This part closes the front of a 12 mm air cylinder, guides its 6 mm rod (5.96 mm as ground) and is the end stop for the piston's rubber ring. Depths run from the cylinder's front face.

- The bore is 13 mm wide down to 11 mm, narrows at 30° to the axis, and is plain 12 mm from 11.9 to 17.5 mm. Beyond that an air gallery opens.
- A support disc, held by a retaining ring, fills the depth from 4 to 7 mm.
- The rubber ring, 11.5 mm across, must meet a flat face at 19 mm.
- Rod seal: U-cup, 6 x 9 x 2.5 mm, inserted from the front.
- Bore seal: O-ring, 9.5 x 1.5 mm.
- Loads: 300 N forward at each stop, and air up to 0.7 MPa, proof 1.05 MPa.
- The rod brings no side load. Yearly need: 10,000.

Rod bore, O-ring groove and outside must share one axis, so the part is turned, with spigot, groove and rod bore in one chucking. It is 6061-T6, anodised so that the rod runs on a hard surface.

The length is 12 mm, from the support disc at 7 mm to the stop face at 19 mm. Only the 11.92 mm spigot centres it. The 12.7 mm flange is loose in its recess and ends in a 30° cone that matches the bore's shoulder, with a little end play so that the retaining ring can be fitted.

The O-ring groove lies 6.2 to 8.2 mm from the outer face, inside the plain stretch of bore. Its 9.6 mm root squeezes the cord from 1.5 to 1.2 mm, a fifth.

The U-cup sits in a pocket 9 mm wide and 2.8 mm deep. Behind it about 9 mm of bore guides the rod. The stop face keeps about 66 mm², so 300 N gives 4.5 MPa.

CAD program (CadQuery, mm):

```python
"""Rod cover. Origin: the outer face, with the rod seal's pocket."""

import math
import cadquery as cq

BREAK = 0.3  # edge break and lead-in
BORE_D = 12
RECESS_D = 13
FRONT_RECESS = 11
LEAD_ANGLE = 30  # shoulders that the seals pass
RING_T = 1
FRONT_RING = 3
ROD_SIZE = 6
FLANGE_D, SPIGOT_D = RECESS_D - 0.3, BORE_D - 0.08  # only the spigot centres the cover
SEAT_PLAY = 0.1  # with the flange's clearance on the cone, 0.36 of end play lets the retaining ring in
SUPPORT_T = 3
COVER_X = FRONT_RING + RING_T + SUPPORT_T
COVER_FLANGE_T = FRONT_RECESS - COVER_X - SEAT_PLAY
COVER_CONE_L = (FLANGE_D - SPIGOT_D) / 2 / math.tan(math.radians(LEAD_ANGLE))
COVER_L, COVER_GROOVE_AT = 12, 6.2
ORING_GROOVE_D = 9.6
ORING_GROOVE_W = 2
ROD_SEAL_D = 9
ROD_SEAL_POCKET = 2.8


def half_section(steps):
    """The sketch of a round piece about Z, through (diameter, z)."""
    return cq.Workplane("XZ").polyline([(d / 2, z) for d, z in steps]).close()


def groove(root_d, outer_d, at, width):
    return half_section([(root_d, at), (outer_d, at), (outer_d, at + width), (root_d, at + width)])


cover = half_section([(0, 0), (FLANGE_D - 2 * BREAK, 0), (FLANGE_D, BREAK), (FLANGE_D, COVER_FLANGE_T),
                      (SPIGOT_D, COVER_FLANGE_T + COVER_CONE_L), (SPIGOT_D, COVER_L - BREAK), (SPIGOT_D - 2 * BREAK, COVER_L),
                      (0, COVER_L)]).revolve(360, (0, 0, 0), (0, 1, 0))
cover = cover.cut(groove(ORING_GROOVE_D, BORE_D, COVER_GROOVE_AT, ORING_GROOVE_W).revolve(360, (0, 0, 0), (0, 1, 0)))
cover = cover.cut(half_section([(0, 0), (ROD_SEAL_D + 2 * BREAK, 0), (ROD_SEAL_D, BREAK), (ROD_SEAL_D, ROD_SEAL_POCKET),
                                (0, ROD_SEAL_POCKET)]).revolve(360, (0, 0, 0), (0, 1, 0)))
cover = cover.faces(">Z").workplane(origin=(0, 0, COVER_L)).cskHole(ROD_SIZE, ROD_SIZE + 2 * BREAK, 90)

result = cover
```
